- Collects resist and solvent sucked into a spin coater's vacuum line. The user checks its level, unscrews it by hand and empties it.
- Datum: the flat underside of the trap head, on the jar's axis; heights upward.
- Head: M30 × 1.5 thread, 12 mm deep, under a roof at 14.5.
- A filter 7 mm across hangs from the roof to height 5.5, its axis 6 mm toward the panel. Liquid must stay below it. Two 3.4 mm holes open in the roof, 8.7 mm from the axis: one comes from the chuck, the other leads to the vacuum switch.
- Seal on the underside: O-ring 32 × 1.5 mm.
- The case's rear panel stands 22 mm from the axis. The bench lies 29 mm below the datum, and the jar must come out downward above it.
- Pressure inside: 0.7 bar below the room's.
- Contents: photoresist, PGMEA, acetone, isopropanol, water, at 5 to 40 °C.
- 100 a year.

The user has to see the level through a wall that acetone and PGMEA don't attack. Natural polypropylene does both. At 100 a year it is turned from rod, without a mould.

- The neck is 9 mm long, so the jar drops 9 mm in six turns. With 18 mm below the flange's face it stands 11 mm above the bench, and 2 mm are left as it comes free.
- The 24 mm bore clears filter and holes. Up to the filter it holds 452 mm² × 21.5 mm = 9.7 ml. The level shows only below the flange, up to 452 mm² × 11 mm = 5.0 ml. Flange and head hide the rest, so the user must empty the jar before the liquid reaches the flange.
- Below the flange, wall and floor are 2 mm. The vacuum bends the floor with 0.75 × 0.07 × 12² / 2² = 1.9 MPa, little for PP.
- The flange is 40 mm across and 5 mm thick. It gives the fingers a grip and stays 2 mm off the panel.
- Its face has a groove 1.15 mm deep, which squeezes the O-ring by 23%.
- A 3 mm relief under the thread lets the flange close fully on the head.

The model, in CadQuery:

```python
"""Trap jar."""

import cadquery as cq

LEAD = 0.5
GLAND_DEPTH = 1.15
GLAND_W = 2.1
TRAP_W = 40
JAR_THREAD = 30
JAR_NECK = 9
JAR_RELIEF = 27.7
JAR_RELIEF_W = 3
JAR_RING = 32
JAR_D, JAR_BORE, JAR_L, JAR_FLOOR, JAR_FLANGE_T = 28, 24, 18, 2, 5  # it holds 9.7 ml below the filter

bore, body, flange, relief, thread = (d / 2 for d in (JAR_BORE, JAR_D, TRAP_W, JAR_RELIEF, JAR_THREAD))
lead = 2 * LEAD

# the origin lies in the flange's sealing face; the knurl on its rim is drawn smooth
jar = (
    cq.Workplane("XZ")
    .polyline([
        (0, -JAR_L), (body - lead, -JAR_L), (body, lead - JAR_L), (body, -JAR_FLANGE_T),
        (flange, -JAR_FLANGE_T), (flange, 0), (relief, 0), (relief, JAR_RELIEF_W),
        (thread, JAR_RELIEF_W), (thread, JAR_NECK - lead), (thread - lead, JAR_NECK),
        (bore, JAR_NECK), (bore, JAR_FLOOR - JAR_L), (0, JAR_FLOOR - JAR_L),
    ])
    .close()
    .revolve(360, (0, 0, 0), (0, 1, 0))
)
gland = (
    cq.Workplane("XY")
    .circle(JAR_RING / 2 + GLAND_W)
    .circle(JAR_RING / 2)
    .extrude(-GLAND_DEPTH)
)

result = jar.cut(gland)
```
